Job: top and bottom member of a glazed guard gate, two gates per machine, 240 members a year.

It spans between two uprights whose inner faces are 739 mm apart. These are 30 mm square profiles with an 8 mm wide slot facing you. The slot's lips are 2.2 mm thick, and an M8 button-head screw, 20 mm long, can sit behind them on your axis, with a key hole opposite its head. Your outer edge is to be level with the upright's end.

The gate's 5 mm acrylic pane, about 4 kg, reaches 5 mm into the member with a rubber strip round it. The top member also carries the magnet of a door switch, which holds with 50 N, on an M5 screw whose place is set at assembly.

The pane needs a groove and the switch magnet needs a fixing that can move. A 30 mm slotted profile in 6063-T6 offers both, and its faces come level with the uprights.

Each member is sawn square to 739 mm. The ends do the locating, so squareness of the cut is what keeps the gate square.

The profile's core hole is 6.8 mm, the tapping size for M8, so the joint needs only a tap at each end. A 20 mm screw loses 2.2 mm in the upright's lip and reaches 17.8 mm into the rail. I tap 22 mm deep, so the screw pulls tight before its thread ends.

The pane's 40 N and the magnet's 50 N are small for this section. Top and bottom can therefore be the same piece, with no cross holes.

CAD program (CadQuery, mm):

```python
"""Rear gate rail."""

import cadquery as cq

WIDTH = 1700
TAP_DRILL = {3: 2.5, 4: 3.3, 5: 4.2, 6: 5, 8: 6.8, 10: 8.5, 12: 10.2, 16: 14}

BAR_40 = 40
BAR_30 = 30
GUARD_INSET = 5
GUARD_X = WIDTH / 2 - GUARD_INSET - BAR_40 / 2
GUARD_LONG = 2 * GUARD_X - BAR_40
DOOR_GAP = 4
REAR_GATE_W = (GUARD_LONG - 3 * DOOR_GAP) / 2


def slotted_bar(size, length):
    """A square aluminium profile with four 8 mm T-slots and a core hole for M8."""
    r = 2
    lip = 2.2
    room = 8.2  # half width behind the lips
    shelf = 5  # depth at which the room narrows
    depth = 9
    void = 3.2  # holes in the corners

    corner = size - void - 3.6
    bar = (
        cq.Workplane("XY")
        .box(length, size, size)
        .edges("|X")
        .fillet(r)
        .faces(">X")
        .workplane()
        .hole(TAP_DRILL[8])
        .faces(">X")
        .workplane()
        .rarray(corner, corner, 2, 2)
        .hole(void)
    )

    top, floor = size / 2, room - (depth - shelf)
    half = [(4.1, top), (4.1, top - lip), (room, top - lip), (room, top - shelf), (floor, top - depth)]
    slot = (
        cq.Workplane("YZ")
        .polyline(half + [(-u, v) for u, v in half[::-1]])
        .close()
        .extrude(length / 2, both=True)
    )
    for i in range(4):
        bar = bar.cut(slot.rotate((0, 0, 0), (1, 0, 0), 90 * i))
    return bar


END_THREAD = 22

rail = slotted_bar(BAR_30, REAR_GATE_W - 2 * BAR_30)
for end in ("<X", ">X"):
    rail = rail.faces(end).workplane(origin=(0, 0, 0)).hole(8, END_THREAD)

result = rail
```
